- Inside an open pod, two fingers carry light beams past the front corners of a stack of square panels. One beam counts the panels, the other finds any that stick out.
- Datum: top of the cross bar that carries the finger, midway between its two M3 threads. These lie 3.5 ahead of and behind the datum; the bar is 14 deep.
- Beams: they run level across the pod, 45 and 27 ahead of the datum, to a second finger about 324 away.
- Each beam needs one photo head per finger, 2.95 across and 10 long, with its leads at the back.
- Room: the side of a 310 mm panel passes 11 inboard of the datum, and the port's opening ends 18 outboard. Nothing may touch a panel.
- Motion: swings in by 16°, then moves down at 100 mm/s. It carries only the photo heads.
- No loose particles or sharp edges. Two per port, 400 a year.

The finger has to place two small photo heads and stay clear of the panels. I mill it from 6061 as a plain bar, 8 wide, 6 high and 55 long. Its inner side is 11 - 4 = 7 mm from the side of a 310 mm panel.

The width also aims the heads. Each is glued into a 3 mm cross hole with 0.05 mm of play. Over 8 mm of hole that can turn the beam by 0.05 / 8, or 2 mm at the other finger, 324 mm away. A finger half as wide would double the error. The head's last 2 mm stand out on the far side, where the leads leave.

The screws alone don't aim the finger. Their 3.4 mm holes leave 0.4 mm of play over the 7 mm between them, which can turn the beam by 0.4 / 7, or 18.5 mm at the other finger: more than the 18 mm between the beams. So each finger must be held against a square, set on the back of the bar, while its screws are tightened. True to 0.1 mm over the 48 mm to its tip, it adds only 0.7 mm.

The tip ends 3 mm beyond the front beam, which leaves 1.5 mm of metal ahead of that hole, running out to nothing at the rounded corners. The heel is flush with the back of the bar.

All holes go right through, so the same piece fits left and right. It is tumbled to take off the edges, then anodised.

CAD program (CadQuery, mm):

```python
"""Mapper finger. Two of them straddle the panels' front corners: the outer beam maps, the inner one finds a panel that sticks out."""

import cadquery as cq

CLEARANCE = {2.5: 2.9, 3: 3.4, 4: 4.5, 5: 5.5, 6: 6.6, 8: 9}


def both(v, about=0):
    return about - v, about + v


def grid(us, vs):
    return [(u, v) for u in us for v in vs]


FINGER_L = 48
FINGER_W = 8
FINGER_H = 6
EYES = grid((-45, -27), [FINGER_H / 2])
MAPPER_BAR_SCREWS_Y = both(3.5)

heel, corner_r, eye_seat_d = 7, 2, 3

body = (
    cq.Workplane("XY")
    .center(0, (heel - FINGER_L) / 2)
    .rect(FINGER_W, FINGER_L + heel)
    .extrude(FINGER_H)
    .edges("|Z")
    .fillet(corner_r)
)
eyes = (
    cq.Workplane("YZ", origin=(-FINGER_W / 2, 0, 0))
    .pushPoints(EYES)
    .circle(eye_seat_d / 2)
    .extrude(FINGER_W)
)
screws = (
    cq.Workplane("XY")
    .pushPoints(grid([0], MAPPER_BAR_SCREWS_Y))
    .circle(CLEARANCE[3] / 2)
    .extrude(FINGER_H)
)

result = body.cut(eyes).cut(screws)
```
